Eight of these coils energise a magnetic bearing in a vacuum pump; at 400 pumps that is 3,200 a year.

Each sits on a straight iron pole, 10 mm wide and 12 mm high, that points at the rotor's axis. The poles are 45° apart. Their tips are 16.35 mm from the axis, and the iron ring behind them begins at 40 mm. Measured from the poles' mid-height, a metal plate lies 10 mm below and the motor's windings 11 mm above.

A coil must supply 130 ampere-turns continuously and 260 for a moment. The iron is bonded into one piece before the coils go on.

Hardly any air cools it: the pressure is about 0.1 mbar, and heat leaves mainly through the iron. The pump is baked at 80 °C, and trapped gas would spoil the vacuum.

A finished coil would not pass between the neighbouring pole tips, so a needle winds this one on its pole.

With the film under it, it is 3.5 mm thick and 17.5 mm long, from 21 to 38.5 mm off the axis. That makes it 19 mm high and leaves 0.5 mm to the plate below; at 4 mm thick it would touch.

With a square inner end, neighbouring coils would come within 0.4 mm and shut the needle out. The upper layers therefore stop short, in a 2 mm slope at that end. This opens the way to 1.9 mm and costs only 2 mm² of section.

On a bare pole, the iron's square edges would cut the enamel and short the coil. Each pole is therefore wrapped in polyimide film, 0.1 mm thick in all, before it is wound, and the coil's opening is 10.2 x 12.2 mm. The film comes out of the 3.5 mm and costs another 1.75 mm².

About 57.5 mm² remains. At 130 ampere-turns that is 130/57.5 = 2.3 A per mm² of winding, modest for a coil cooled mainly through its pole.

It is enamelled copper wire, impregnated after winding. The resin fixes the turns, fills the gaps that would hold gas, and carries heat to the iron.

The part in build123d (millimetres):

```python
"""Radial coil. z runs outward along the pole, from the coil's inner end, 21 mm off the rotor's axis; y = 0 is the pole's mid-height."""

from build123d import *

CORE_H = 12
POLE_W = 10
COIL_L = 17.5
COIL_BUILD = 3.5  # from the bare pole, film included
FILM_T = 0.1  # polyimide, wrapped round the pole before winding; keeps the wire off the iron's edges
COIL_STEP = 2  # the upper layers end short of the pole's tip, and leave the winding needle a way between the coils

with BuildPart() as coil:
    with BuildSketch():
        RectangleRounded(POLE_W + 2 * COIL_BUILD, CORE_H + 2 * COIL_BUILD, COIL_BUILD)
        Rectangle(POLE_W + 2 * FILM_T, CORE_H + 2 * FILM_T, mode=Mode.SUBTRACT)
    extrude(amount=COIL_L)
    chamfer(coil.faces().sort_by(Axis.Z)[0].outer_wire().edges(), COIL_STEP)

result = coil.part
```
